Two hinged doors, each 724 mm wide and about 4 kg, close the electrics bay at the rear of a wafer sorter, and the post between them must carry the hinges of one and catch the lock of the other. It stands on the base rail, with the waist rail 432 mm above, both 40 mm deep; the doors' edges fold 18 mm into the frame at 22 mm either side of the post's middle. Counted from the base rail's top, the hinges' M4 screws sit at 60, 90, 342 and 372 mm, 2 mm off the middle toward their door, and the lock's cam, made for a grip of 40 mm, reaches 12 mm in behind the post's edge at 287 mm. The frame must take 250 N from a person leaning on it; yearly need: 40, for cleanrooms.

One post does two jobs here, and the lock fixes its depth: the cam grips 40 mm behind the rear face. The folded door edges leave 44 mm of width. A 40 × 40 × 3 mm tube suits both, with 2 mm free beside each door, and lies flush with the rails above and below.

I saw it from S235 to 432 mm, weld it in, and drill and powder coat it with the frame. The cam needs no slot or catch plate, because it bears on the plain inner face.

The hinges are 282 mm apart, so a 4 kg door pulls at the upper one with 39 N × 362 mm / 282 mm, about 50 N. Four M4 holes tapped in the 3 mm wall hold that easily. A push of 250 N at mid-height adds 27 N m, or under 6 MPa.

The part in build123d (millimetres):

```python
"""Door post, drawn where it stands in the machine: z = 0 is the floor, and the base rail's top lies at z = 95.
y = 0 is the post's middle, and its rear face lies at x = -658."""

from typing import NamedTuple
from build123d import *

TUBE, TUBE_WALL, TUBE_CORNER = 40, 3, 4.5
END = 788  # the frame's end faces
NEAR_Y = (-END, -END + TUBE)
LONG_Y = (-END + TUBE, END - TUBE)
REAR_X, MID_X, PORTAL_X, FRONT_X = (-658, -618), (-278, -238), (-106, -6), (290, 330)
REAR, WALL = REAR_X[0], PORTAL_X[1]  # the frame's rear face, and its port wall
WALL_RAIL_X, SILL_X = (WALL - TUBE, WALL), (WALL - 20, WALL)
BASE_Z = (55, 95)
WAIST_Z = (487, 567)
DECK_BEAM_Z = (727, 767)
SHELF_ARM_Z = (780, 820)
TOP_Z = (1625, 1665)
PORT_RAIL_Z = (215, 255)
SILL_Z = (780, 880)
HEADER_Z = (1370, 1410)
REAR_WAIST_Z = (527, WAIST_Z[1])
TRACK_BEAMS_AT, DECK_BEAM_AT = (-585, -305), -253
PLUG_WELD = 10
LEVELLER_LONG = 10
LEVEL_GAP = 2
PORT_RAIL_X = (WALL - LEVEL_GAP - TUBE, WALL - LEVEL_GAP)
SHEET = 1.5
SKIN = END + SHEET
FRONT = 455
SHELF_TOP, ROOF = SHELF_ARM_Z[1] + SHEET, TOP_Z[1]
PANE = 6
FAN_LEAD_AT = (-120, 703)
REAR_DOOR_Y = (-746, -22)
REAR_DOOR_DEEP = 18
REAR_DOORS_AT = (0, 768)
HINGES_AT = (170, 452)
HINGE_OUT = 5
HOOD_SHEET = 2
TUB_X = (REAR_X[1], WALL_RAIL_X[0])
CLAMP_SHEET = 3
GUARD_X = (4, 404)
GUARD_Z = (858, 1862)
GUARD_OPEN_Z = (906, 1814)
GUARD_PLATE = 5
GUARD_FOOT_AT = -771
GUARD_PITCH = 440
GUARD_FOOT_X = (WALL, GUARD_X[0])
GUARD_BOLTS_APART = 32
GUARD_RIB_Z = (GUARD_OPEN_Z[0] - 10.5, GUARD_OPEN_Z[0] - 10.5 + GUARD_PLATE)
UPRIGHT_Z = (515, 1658)
PORT_PITCH = 505
PORTS_AT = (-PORT_PITCH, 0, PORT_PITCH)
PORT_PLATE_X = (WALL, 4)
PORT_BOLTS_APART, PORT_BOLTS_AT = 400, (sum(PORT_RAIL_Z) / 2, 798)
BED_Z = (687, 702)
BED_PITCH = 420
TRACK_BEAM_TOP = BED_Z[0] - LEVEL_GAP
ALIGNER_AT = (-190, PORT_PITCH / 2)
MOUNTING_Y, MOUNTING_Z, MOUNTING_FACE = (-734, -34), (104, 518), MID_X[0] - 3
TIE_HOLE = 4.5
ADD, CUT = Mode.ADD, Mode.SUBTRACT
ON_BASE, FROM_TOP = (Align.CENTER, Align.CENTER, Align.MIN), (Align.CENTER, Align.CENTER, Align.MAX)
WAYS = {"+X": (1, 0, 0), "-X": (-1, 0, 0), "+Y": (0, 1, 0), "-Y": (0, -1, 0), "+Z": (0, 0, 1), "-Z": (0, 0, -1)}


def mid(span):
    return (span[0] + span[1]) / 2


def size(span):
    return span[1] - span[0]


def about(middle, length):
    return middle - length / 2, middle + length / 2


def grown(span, by):
    return span[0] - by, span[1] + by


def grid(us, vs):
    return [(u, v) for u in us for v in vs]


def row(middle, pitch, count):
    return [middle + pitch * (k - (count - 1) / 2) for k in range(count)]


def across(axis, level):
    """The sketch plane square to an axis. Its two coordinates are y, z for X; x, z for Y; x, y for Z."""
    return {"X": Plane.YZ.offset(level), "Y": Plane.XZ.offset(-level), "Z": Plane.XY.offset(level)}[axis]


def seat(point, way="+Z", along=None):
    """A place whose z points the given way, and whose x lies along the other."""
    return Plane(point, WAYS[along or ("+Y" if way[1] == "X" else "+X")], WAYS[way]).location


def push(sketch, axis, span, mode=ADD):
    """Extrudes a flat sketch along an axis, over the span."""
    extrude(across(axis, span[0]) * sketch, amount=size(span), dir=WAYS["+" + axis], mode=mode)


def slab(axis, span, us, vs, corner=0, mode=ADD, at=((0, 0),)):
    """A rectangle with round corners, or a pattern of them, extruded along the axis."""
    with BuildSketch(mode=Mode.PRIVATE) as sketch:
        with Locations(*[(mid(us) + u, mid(vs) + v) for u, v in at]):
            RectangleRounded(size(us), size(vs), corner) if corner else Rectangle(size(us), size(vs))
    push(sketch.sketch, axis, span, mode)


def tube(axis, span, us, vs):
    slab(axis, span, us, vs, TUBE_CORNER)
    slab(axis, span, grown(us, -TUBE_WALL), grown(vs, -TUBE_WALL), TUBE_CORNER - TUBE_WALL, CUT)


def tie_holes(seats, deep, apart=11, diameter=TIE_HOLE):
    """Two holes for each cable tie; the cable runs along its seat's x."""
    with Locations(*[at * Pos(0, y, 0) for at in seats for y in about(0, apart)]):
        Cylinder(diameter / 2, deep, align=FROM_TOP, mode=CUT)


CLEARANCE = {2: 2.4, 2.5: 2.9, 3: 3.4, 4: 4.5, 5: 5.5, 6: 6.6, 8: 9}
HEADS = {  # across, high, key
    "Cap": {2: (3.8, 2, 1.5), 2.5: (4.5, 2.5, 2), 3: (5.5, 3, 2.5), 4: (7, 4, 3), 5: (8.5, 5, 4), 6: (10, 6, 5), 8: (13, 8, 6)},
    "Button": {3: (5.7, 1.65, 2), 4: (7.6, 2.2, 2.5), 5: (9.5, 2.75, 3), 6: (10.5, 3.3, 4), 8: (14, 4.4, 5)},
    "Countersunk": {3: (6.72, 1.86, 2), 4: (8.96, 2.48, 2.5), 5: (11.2, 3.1, 3), 6: (13.44, 3.72, 4)},
    "Set": {3: (3, 0, 1.5), 4: (4, 0, 2), 5: (5, 0, 2.5)},
}
CLINCH_SHANK = 5.4


class Screws(NamedTuple):
    """A pattern of like screws. grip: what they pass before their thread; sunk: the counterbore; nuts: the sheet that carries clinch nuts."""
    head: str
    d: float
    length: float
    grip: float
    sunk: float
    nuts: float
    places: tuple

    def at(self, *frames):
        return self._replace(places=tuple(frame * place for frame in frames for place in self.places))

    def far(self):
        """The same pattern at the other end of the machine."""
        planes = [Plane(place) for place in self.places]
        return self._replace(places=tuple(Plane((p.origin.X, -p.origin.Y, p.origin.Z), z_dir=(p.z_dir.X, -p.z_dir.Y, p.z_dir.Z)).location for p in planes))


def screws(head, d, length, way, level, spots, grip, sunk=0, nuts=0):
    """Screws whose heads look the given way and bear at that level."""
    return Screws(head, d, length, grip, sunk, nuts, tuple(seat(across(way[1], level).from_local_coords(spot), way) for spot in spots))


def clear(*patterns):
    """Clearance holes, with their counterbores and countersinks."""
    for s in patterns:
        wide, high, _ = HEADS[s.head][s.d]
        with Locations(*s.places):
            Cylinder(CLEARANCE[s.d] / 2, s.length, align=FROM_TOP, mode=CUT)
            if s.sunk:
                Cylinder((wide + (1 if s.d > 3 else 0.5)) / 2, s.sunk, align=ON_BASE, mode=CUT)
            if s.head == "Countersunk":
                Cone(s.d / 2, wide / 2, high, align=FROM_TOP, mode=CUT)


def tap(*patterns, past=3):
    """Tapped holes through a wall, or the holes for its clinch nuts."""
    for s in patterns:
        with Locations(*[place * Pos(0, 0, -s.grip) for place in s.places]):
            Cylinder((CLINCH_SHANK if s.nuts else s.d) / 2, s.length - s.grip + past, align=FROM_TOP, mode=CUT)


HERE = Location()
PORTS = [Pos(0, y, 0) for y in PORTS_AT]
GUARD_SEATS = [HERE, Pos(0, 0, 2 * mid(GUARD_Z)) * Rot(180, 0, 0)]
REAR_DOOR_SEATS = [Pos(0, y, 0) for y in REAR_DOORS_AT]
HINGE_SEATS = [Pos(REAR - HINGE_OUT, REAR_DOOR_Y[1] + 1, z) for z in HINGES_AT]
DOOR_SWITCH_SEAT = Pos(REAR + REAR_DOOR_DEEP, REAR_DOOR_Y[0] + 80, REAR_WAIST_Z[0])
PANEL_SWITCH_IN, PANEL_SWITCH = 13.5, (20, 30, 20)  # from the panel to its interlock switch
PANEL_SWITCH_SEATS = [Pos(FRONT - SHEET - PANEL_SWITCH_IN, mid(NEAR_Y), SHELF_ARM_Z[0]) * Rot(0, 0, 180), *[Pos(REAR + PANEL_SWITCH_IN, y, DECK_BEAM_Z[0]) for y in (-215, 60)]]  # upper front, rear panels
TUB_SIDES = [HERE, Pos(2 * mid(TUB_X), 0, 0) * Rot(0, 0, 180)]
POST_TIES = [[seat((PORTAL_X[0] + 20, y, z), way, "+Z") for z in row(460, 137, 5)] for y, way in zip(LONG_Y, ("+Y", "-Y"))]
FAN_LEAD_TIES = [seat((x, LONG_Y[0], z), "+Y", "+Z") for x, z in ((mid(MID_X), 270), (mid(MID_X), 410), (FAN_LEAD_AT[0] - 75, mid(WAIST_Z)))]
PORT_RAIL_TIES = [seat((PORT_RAIL_X[0], y, mid(PORT_RAIL_Z)), "-X", "+Z") for y in (-655, ALIGNER_AT[1])]  # the upright's lead, the aligner's
MULLION_TIES = [seat((SILL_X[0], ALIGNER_AT[1], z), "-X", "+Z") for z in (mid(SILL_Z), 950, 1060, 1170)]


def end_screws(spots):
    return screws("Button", 4, 8, "-Y", -SKIN, spots, SHEET)


CHAMBER_PANEL_SCREWS = end_screws([*grid([-630], (1642, 1517, 1497)), (-122, 547), *grid((-309, -262), (536, 556))])
DECK_RAIL_SCREWS = end_screws(grid((-473, -392), [713]))
CABINET_PANEL_SCREWS = end_screws([*grid([mid(MID_X)], (mid(BASE_Z), 213, 355, 498)), *grid([mid(REAR_X)], (mid(BASE_Z), 152)), (-447, mid(BASE_Z))])
SHELF_PANEL_SCREWS = end_screws([*grid((267, mid(FRONT_X)), (536, 556)), (416, 790)])
TOE_PANEL_SCREWS = end_screws([*grid([mid(FRONT_X)], (mid(BASE_Z), 213, 355, 498)), *grid([120], (mid(BASE_Z), 498))])
POST_COVER_SCREWS = end_screws([(-69, 46), *grid((-84, -28), [1850])])
WINDOW_POST_SCREWS = screws("Button", 4, 12, "-Y", -SKIN - PANE, grid([-636], row(1028, 200, 3)), PANE + SHEET)
WINDOW_SILL_SCREWS = screws("Button", 4, 12, "-Y", -SKIN - PANE, grid((-499, -155), [679]), PANE + SHEET)
MOUNTING_SCREWS = screws("Button", 4, 8, "-X", MOUNTING_FACE, grid(grown(MOUNTING_Y, -30), grown(MOUNTING_Z, -16)), MID_X[0] - MOUNTING_FACE)
REAR_PANEL_SCREWS = screws("Button", 4, 8, "-X", REAR - SHEET, [*grid((mid(NEAR_Y), -11), (900, 1300)), *grid((-680, -100), (mid(REAR_WAIST_Z), mid(TOP_Z)))], SHEET)
HINGE_POST_SCREWS = screws("Countersunk", 4, 10, "-X", HINGE_OUT - 4, grid([19], about(0, 30)), 4)
DOOR_SWITCH_SCREWS = screws("Cap", 4, 25, "-Z", -20, grid([10], about(0, 36)), 20)
PANEL_SWITCH_SCREWS = screws("Cap", 4, 25, "-Z", -PANEL_SWITCH[2], grid([13], about(0, 20)), PANEL_SWITCH[2])
SHELF_SCREWS = screws("Button", 4, 8, "+X", WALL + SHEET, grid(row(0, 480, 4), [838]), SHEET)
SHELF_END_SCREWS = screws("Button", 4, 8, "+Z", SHELF_TOP, grid((60, 390), [mid(NEAR_Y)]), SHEET)
PANE_SCREWS = screws("Countersunk", 4, 12, "+X", 0, grid(about(0, 380), (866, 1380)), PANE)
FASCIA_SCREWS = screws("Button", 4, 8, "+X", WALL + SHEET, grid(row(0, 725, 3), (1401, mid(TOP_Z))), SHEET)
HOOD_SCREWS = screws("Button", 4, 8, "+Z", ROOF + HOOD_SHEET, grid((mid(REAR_X), mid(WALL_RAIL_X)), row(0, 660, 3)), HOOD_SHEET)
TUB_SCREWS = screws("Button", 4, 8, "+X", TUB_X[0] + SHEET, grid(about(0, 1360), [mid(TOP_Z)]), SHEET)
FILTER_CLAMP_SCREWS = screws("Button", 4, 10, "+X", TUB_X[0] + SHEET + CLAMP_SHEET, grid(row(0, 440, 3), [TOP_Z[0] + 12]), SHEET + CLAMP_SHEET)
LAMP_SCREWS = screws("Cap", 4, 10, "-X", WALL_RAIL_X[0] - 4, grid(about(-260, 780), [mid(HEADER_Z)]), 4)
GUARD_RIBS_AT = (mid(GUARD_RIB_Z), 2 * mid(GUARD_Z) - mid(GUARD_RIB_Z))
GUARD_POST_SCREWS = screws("Button", 8, 30, "+X", GUARD_FOOT_X[1] + GUARD_PLATE, grid([GUARD_FOOT_AT], [mid(GUARD_Z), *[z for rib in GUARD_RIBS_AT for z in about(rib, GUARD_BOLTS_APART)]]),
                           size(GUARD_FOOT_X) + GUARD_PLATE + TUBE_WALL)
UPRIGHT_SCREWS = screws("Button", 4, 8, "-Y", -SKIN - SHEET, grid([mid(PORTAL_X)], row(mid(UPRIGHT_Z), 510, 3)), 2 * SHEET)
PORT_SCREWS = screws("Cap", 6, 20, "+X", PORT_PLATE_X[1], grid(about(0, PORT_BOLTS_APART), PORT_BOLTS_AT[1:]), size(PORT_PLATE_X) + TUBE_WALL)
PORT_FOOT_SCREWS = screws("Cap", 6, 20, "+X", PORT_RAIL_X[1] + LEVELLER_LONG, grid(about(0, PORT_BOLTS_APART), PORT_BOLTS_AT[:1]), LEVELLER_LONG + TUBE_WALL)
ALIGNER = Pos(0, ALIGNER_AT[1], 0)
BED_SCREWS = screws("Cap", 6, 20, "+Z", TRACK_BEAM_TOP + LEVELLER_LONG, grid(TRACK_BEAMS_AT, row(0, BED_PITCH, 4)), LEVELLER_LONG + TUBE_WALL)
REAR_DECK_SCREWS = screws("Button", 4, 8, "+Z", DECK_BEAM_Z[1] + SHEET, grid([mid(REAR_X)], row(0, 440, 4)), SHEET)
FRONT_DECK_SCREWS = screws("Button", 4, 8, "+Z", DECK_BEAM_Z[1] + SHEET, grid([DECK_BEAM_AT], row(-55, 260, 6)), SHEET)
ALIGNER_SCREWS = screws("Cap", 4, 16, "-X", SILL_X[0] - 10, grid(about(0, 38), (1272, 1296)), 10)
END_WALL_SCREWS = [CHAMBER_PANEL_SCREWS, DECK_RAIL_SCREWS, CABINET_PANEL_SCREWS, SHELF_PANEL_SCREWS, TOE_PANEL_SCREWS, POST_COVER_SCREWS,
                   WINDOW_POST_SCREWS, WINDOW_SILL_SCREWS, REAR_PANEL_SCREWS, SHELF_END_SCREWS]
FRAME_SCREWS = [*END_WALL_SCREWS, *[s.far() for s in END_WALL_SCREWS], UPRIGHT_SCREWS,
                MOUNTING_SCREWS.at(*REAR_DOOR_SEATS), HINGE_POST_SCREWS.at(*HINGE_SEATS).at(*REAR_DOOR_SEATS), DOOR_SWITCH_SCREWS.at(DOOR_SWITCH_SEAT).at(*REAR_DOOR_SEATS),
                SHELF_SCREWS, PANE_SCREWS.at(*PORTS), FASCIA_SCREWS, HOOD_SCREWS, TUB_SCREWS.at(*TUB_SIDES), FILTER_CLAMP_SCREWS.at(*TUB_SIDES),
                PANEL_SWITCH_SCREWS.at(*PANEL_SWITCH_SEATS), LAMP_SCREWS, REAR_DECK_SCREWS, FRONT_DECK_SCREWS, ALIGNER_SCREWS.at(ALIGNER)]
BAR_SCREWS = [PORT_SCREWS.at(*PORTS), PORT_FOOT_SCREWS.at(*PORTS), BED_SCREWS, GUARD_POST_SCREWS.at(*GUARD_SEATS)]
PLUG_WELDS = [*[seat((WALL, *spot), "+X") for spot in grid(PORTS_AT, PORT_BOLTS_AT[1:]) + grid(about(0, 2 * GUARD_FOOT_AT), about(mid(GUARD_Z), GUARD_PITCH))],
              *[seat((PORT_RAIL_X[1], y, PORT_BOLTS_AT[0]), "+X") for y in PORTS_AT], *[Pos(*spot, TRACK_BEAM_TOP) for spot in grid(TRACK_BEAMS_AT, row(0, BED_PITCH, 3))]]


def pin_holes(seats, d, deep):
    with Locations(*seats):
        Cylinder(d / 2, deep, align=FROM_TOP, mode=CUT)


axis = "Z"
xs = REAR_X
ys = about(0, TUBE)
zs = (BASE_Z[1], REAR_WAIST_Z[0])

def mine(places, deep):
    return tuple(p for p in places if all(a < v < b for v, (a, b) in zip((p * Pos(0, 0, -deep - 1)).position, (xs, ys, zs))))

spans = dict(X=xs, Y=ys, Z=zs)
with BuildPart() as piece:
    tube(axis, spans.pop(axis), *spans.values())
    for s in FRAME_SCREWS:
        if places := mine(s.places, s.grip):
            tap(s._replace(places=places))
    for s in BAR_SCREWS:
        if places := mine(s.places, s.grip - TUBE_WALL):
            clear(s._replace(places=places))
            pin_holes(mine(PLUG_WELDS, 0), PLUG_WELD, TUBE_WALL)
    if places := mine([*POST_TIES[0], *POST_TIES[1], *FAN_LEAD_TIES, *PORT_RAIL_TIES, *MULLION_TIES], 0):
        tie_holes(places, TUBE_WALL)

result = piece.part
```
